Over a robot's elbow motor lies a small plate that holds a cable conduit, and two of these parts carry its rear end. Each stands on a corner of the motor's 60 mm flange, on an M4 stud that comes up 7.5 mm through the flange's screw hole, and must clamp the flange as a nut would; the plate, 5 mm thick with 4.5 mm holes, lies 105.5 mm higher and is screwed on from above. The motor's notched corner leaves 4.3 mm round the stud's axis, up to 66 mm above the flange. Allow for 30 N of sideways pull from the conduit; 1,200 are needed a year.

This is a long spacer with a thread in each end, turned from free-cutting steel and zinc-plated.

The motor's corner decides the diameter: Ø8 leaves 0.3 mm to the motor's body. If one post had to take the whole 30 N as a cantilever, it would bend with 30 × 105.5 = 3,200 N mm, or 67 MPa round the lower thread, which this steel bears.

The lower M4 thread is 9.5 mm deep and takes the 7.5 mm of stud without bottoming, so the post's end face presses on the flange and clamps the motor. The upper one is 9 mm deep, for the plate's screw.

To tighten it, two flats 6 mm apart are milled between 88 and 100 mm up. That is above the motor, where a spanner has room to turn.

The model, in build123d:

```python
"""Rear deck post."""

import math
from typing import NamedTuple
from build123d import *

UP = (0, 0, 1)
DOWN = (0, 0, -1)
UNDER_TOP = (Align.CENTER, Align.CENTER, Align.MAX)
PITCH = {3: 0.5, 4: 0.7, 5: 0.8, 6: 1, 8: 1.25}
DRILL_POINT = 0.3  # height of a drill's cone, in diameters
LEAD_IN = 0.5


class Turned(NamedTuple):
    """A stepped round piece about z: steps are (diameter, up to z)."""
    start: float
    outside: list
    bore: list = []
    chamfer: float = LEAD_IN


class Holes(NamedTuple):
    """Like holes: their mouths and the way the drill goes. head is a counterbore (diameter, depth), sink a countersink's diameter."""
    at: list
    way: tuple
    d: float
    depth: float
    kind: str = "drill"
    blind: bool = False
    head: tuple = ()
    sink: float = 0
    pitch: float = 0


class Motor(NamedTuple):
    side: float
    length: float
    brake: float
    pilot: float
    circle: float
    screws: int
    shaft: float
    shaft_length: float


def tapped(at, way, d, depth, blind=False, pitch=0):
    return Holes(at, way, d, depth, "tap", blind, pitch=pitch or PITCH[d])


MOTOR_400W = Motor(60, 72, 0, 50, 70, 4, 14, 30)  # IEC-style 60 mm servo flange
MOTOR_200W = MOTOR_400W._replace(length=54)
MOTOR_FLANGE_T = {60: 7.5, 40: 5}
COVER_WALL = 2.5
DECK_ROWS = [(115, 89, 24, -38), (133.5, 76, 19.5, -37)]  # height, nose, half width, tail
DECK_Z = 113
DECK_T = 6
DECK_H = DECK_ROWS[-1][0] - COVER_WALL - 0.5 - DECK_Z
POST_D = 10
POST_STUD = 5
REAR_POST_D = 8
POST_FLAT = 1
POST_FLAT_Z = (88, 100)
DECK_POST, REAR_POST = Turned(0, [(POST_D, DECK_Z + DECK_H - DECK_T)]), Turned(0, [(REAR_POST_D, DECK_Z - MOTOR_FLANGE_T[MOTOR_200W.side])])
POST_HOLES, REAR_POST_HOLES = ({"deck": tapped([(0, 0, post.outside[0][1])], DOWN, 4, 9, True), "stud": tapped([(0, 0, 0)], UP, stud_d, 9.5, True)} for post, stud_d in ((DECK_POST, POST_STUD), (REAR_POST, 4)))


def contour(piece, inner=False):
    """The outside or the bore of a turned piece as (radius, z), from its start to its end; standing corners are chamfered."""
    steps, sign = (piece.bore, 1) if inner else (piece.outside, -1)
    points, low = [], piece.start
    for k, (d, high) in enumerate(steps):
        ends = []
        for other in (k - 1, k + 1):
            rise = sign * (steps[other][0] - d) / 2 if 0 <= other < len(steps) else math.inf
            ends.append(min(piece.chamfer, 0.4 * rise, 0.4 * (high - low)) if rise > 0 else 0)
        points += [(d / 2 + sign * ends[0], low)] * bool(ends[0]) + [(d / 2, low + ends[0]), (d / 2, high - ends[1])] + [(d / 2 + sign * ends[1], high)] * bool(ends[1])
        low = high
    return points


def section_of(points):
    with BuildSketch(Plane.XZ) as section:
        Polygon(*points, align=None)
    return section.sketch


def half_section(piece):
    bore = contour(piece, True) or [(0, piece.start), (0, piece.outside[-1][1])]
    return section_of(contour(piece) + bore[::-1])


def mouths(holes, sunk=0.0):
    """A place at each hole, its z pointing out of the hole."""
    return [Plane(Vector(at) + Vector(holes.way) * sunk, z_dir=-Vector(holes.way)).location for at in holes.at]


def tap_drill(holes):
    return round(round((holes.d - holes.pitch) / 0.05) * 0.05, 2)


def pilot_depth(holes):
    """How deep the full diameter of a blind hole's drill goes."""
    return holes.depth + (3 * holes.pitch if holes.kind == "tap" else 1.5)


def drill(table):
    """Cuts a table of holes out of the part being built."""
    for holes in table.values():
        with Locations(*mouths(holes)):
            Cylinder(holes.d / 2, holes.depth, align=UNDER_TOP, mode=Mode.SUBTRACT)
            if holes.head:
                Cylinder(holes.head[0] / 2, holes.head[1], align=UNDER_TOP, mode=Mode.SUBTRACT)
            if holes.sink:
                Cone(holes.d / 2, holes.sink / 2, (holes.sink - holes.d) / 2, align=UNDER_TOP, mode=Mode.SUBTRACT)
        if holes.blind:
            pilot = tap_drill(holes) if holes.kind == "tap" else holes.d - 0.2 * (holes.kind == "ream")
            with Locations(*mouths(holes)):
                Cylinder(pilot / 2, pilot_depth(holes), align=UNDER_TOP, mode=Mode.SUBTRACT)
            with Locations(*mouths(holes, pilot_depth(holes))):
                Cone(0, pilot / 2, DRILL_POINT * pilot, align=UNDER_TOP, mode=Mode.SUBTRACT)


piece = REAR_POST
holes = REAR_POST_HOLES

d = piece.outside[0][0]
with BuildPart() as post:
    revolve(half_section(piece), Axis.Z)
    with Locations((0, 0, POST_FLAT_Z[0])), PolarLocations(d / 2 - POST_FLAT, 2):
        Box(2, d, POST_FLAT_Z[1] - POST_FLAT_Z[0], align=(Align.MIN, Align.CENTER, Align.MIN), mode=Mode.SUBTRACT)
    drill(holes)

result = post.part
```
